- Two of these hold the upright shank of a soil share between them, under a tiller's front beam.
- Datum: rotor axis; x to the rear, z up.
- Beam: 40 × 40 box from x −190 to −150, z 178 to 218. Its top must stay free for another bracket.
- Shank: 12 mm thick, from x −204 to −148, held by two M12 bolts at x −176, z 150 and z 78.
- The share's point is at z −190. A root there pushes back with 7 kN.
- Behind, the gear case's flange comes forward to x −136 at z 172.
- Works in soil; the shank gets replaced.
- 400 a year.

The 7 kN acts 304 mm below the midpoint of the bolts. That is 2.1 kN m, and over their 72 mm it loads the lower bolt with about 33 kN. Each lug takes half. On 8 mm of plate and a 12 mm bolt this is 172 MPa, which S355 bears.

The same push tries to peel the lug off the beam. So the plate does not stop at the underside: a hook 18 mm wide runs 34 mm up the beam's front. The weld then has two directions, and the hook ends 6 mm below the beam's top.

The holes are 12.5 mm, a close fit, so the shank rocks little. The back edge is flush with the beam's back, 14 mm clear of the gear case.

It is a single laser cut with rounded free corners.

The part in build123d (millimetres):

```python
"""Share lug."""

import math
from build123d import *

RIGHT = (0, 1, 0)
CUT = Mode.SUBTRACT
FRONT_BEAM = (40, 40, 4)
FRONT_BEAM_AT = (-170, 198)
SHANK_BOLTS = [(-176, 150), (-176, 78)]
SHANK_HOLE = 12.5
LUG_T = 8


def outline(corners, plane=Plane.XY):
    """A face through corners (u, v), or (u, v, radius) where they are rounded."""
    if sum(a[0] * b[1] - a[1] * b[0] for a, b in zip(corners, [*corners[1:], corners[0]])) < 0:
        corners = corners[::-1]
    points, arcs = [Vector(*c[:2]) for c in corners], []
    for k, corner in enumerate(corners):
        here, radius = points[k], corner[2] if len(corner) > 2 else 0
        back, on = (points[k - 1] - here).normalized(), (points[(k + 1) % len(points)] - here).normalized()
        half = math.radians(back.get_angle(on)) / 2
        reach = radius / math.tan(half)
        arcs.append((here + back * reach, here + (back + on).normalized() * (radius / math.sin(half) - radius), here + on * reach) if radius else (here,))
    edges = []
    for arc, following in zip(arcs, [*arcs[1:], arcs[0]]):
        if len(arc) > 1:
            edges.append(Edge.make_three_point_arc(*arc))
        if (following[0] - arc[-1]).length > 1e-6:
            edges.append(Edge.make_line(arc[-1], following[0]))
    return plane.location * Face(Wire(edges))


def holes(points, way, d, depth):
    add([Solid.make_cylinder(d / 2, depth, Plane(p, z_dir=way)) for p in points], mode=CUT)


def cross_holes(points, d):
    """Holes (x, z) right through along y."""
    holes([(x, -1000, z) for x, z in points], RIGHT, d, 2000)


def flat(corners, t):
    """Adds a plate in the x-z plane, centred on y = 0."""
    extrude(outline(corners, Plane.XZ), t / 2, both=True)


FRONT_BEAM_TOP = FRONT_BEAM_AT[1] + FRONT_BEAM[1] / 2
FRONT_BEAM_BACK = FRONT_BEAM_AT[0] + FRONT_BEAM[0] / 2
FRONT_BEAM_UNDER = FRONT_BEAM_AT[1] - FRONT_BEAM[1] / 2

front, low = FRONT_BEAM_BACK - FRONT_BEAM[0], SHANK_BOLTS[1][1] - 22
with BuildPart() as lug:
    flat([(FRONT_BEAM_BACK, FRONT_BEAM_UNDER), (front, FRONT_BEAM_UNDER), (front, FRONT_BEAM_TOP - 6), (front - 18, FRONT_BEAM_TOP - 6, 10), (front - 18, low, 15), (FRONT_BEAM_BACK, low, 15)], LUG_T)
    cross_holes(SHANK_BOLTS, SHANK_HOLE)

result = lug.part
```
